The front bearing of a leaning mast needs local reinforcement. The mast turns on a 30 mm pin in two 10 mm steel plates, and the tool hangs well in front of them, so the front plate sees about 35 kN and the rear one much less.

Design the piece that reinforces the face of the front plate round the pin. From the pin's centre, x right and z up, that plate's edge runs level at z 50 out to x ±62, then slopes down to (±100, 0). A weld slot, 62 mm wide, has its upper edge at z -92 and must stay open. The pin's keeper lies flat on your piece: a disc of 35 mm radius with a tail down to one M8 screw at (0, -66).

It works outdoors in dust and rain. We build 40 a year.

On the 10 mm plate alone, 35 kN on a 30 mm pin is 117 MPa of bearing pressure, before any shock. A second 10 mm thickness halves it to 58 MPa. I use the same S355 plate, laser-cut, and bore the pin's hole together with the plates behind it so that all are in line.

The outline is a shield. It is 144 mm wide at the pin and reaches z 45, so about 5 mm of the plate behind shows all round the top for a fillet weld. Below, it narrows to a rounded point. That carries the M8 thread at (0, -66) with about 18 mm from its centre to either edge, and the tip ends near z -85, some 7 mm clear of the weld slot.

The 10 mm thickness also gives the keeper's screw a full thread, so no nut is needed behind. All corners have a 15 mm radius, which lets the weld run round without stopping.

The part in build123d (millimetres):

```python
"""Doubler, laid flat with the pin's centre at the origin: y here is the brief's z, and z is the thickness."""

import math
from build123d import *

PLATE = 10
MAST_KEEPER_TAIL = 66
MAST_PIN_D = 30


def polar(at, length, angle):
    return at[0] + length * math.cos(math.radians(angle)), at[1] + length * math.sin(math.radians(angle))


def outline(*nodes, plane=Plane.XY):
    """A face, anticlockwise through corners (x, y), rounded corners (x, y, r) and round ends (x, y, r and any fourth value)."""
    runs = []
    for a, b in zip(nodes, nodes[1:] + nodes[:1]):
        ra, rb = (n[2] if len(n) == 4 else 0 for n in (a, b))
        heading = math.degrees(math.atan2(b[1] - a[1], b[0] - a[0]) + math.asin((ra - rb) / math.dist(a[:2], b[:2])))
        runs.append([polar(a, ra, heading - 90), polar(b, rb, heading - 90), heading])
    for k, node in enumerate(nodes):
        if len(node) == 3:
            back = node[2] * abs(math.tan(math.radians(runs[k][2] - runs[k - 1][2]) / 2))
            runs[k - 1][1], runs[k][0] = polar(node, -back, runs[k - 1][2]), polar(node, back, runs[k][2])
    with BuildSketch(plane) as face:
        with BuildLine():
            for k, node in enumerate(nodes):
                if len(node) > 2:
                    TangentArc(runs[k - 1][1], runs[k][0], tangent=polar((0, 0), 1, runs[k - 1][2]))
                Line(*runs[k][:2])
        make_face()
    return face.sketch


right = [(72, -24, 15), (72, 28, 15), (52, 45, 15)]
with BuildPart() as doubler:
    extrude(outline((0, -90, 15), *right, *[(-x, z, r) for x, z, r in right[::-1]]), PLATE)
    Hole(MAST_PIN_D / 2)
    with Locations((0, -MAST_KEEPER_TAIL)):
        Hole(8 / 2)

result = doubler.part
```
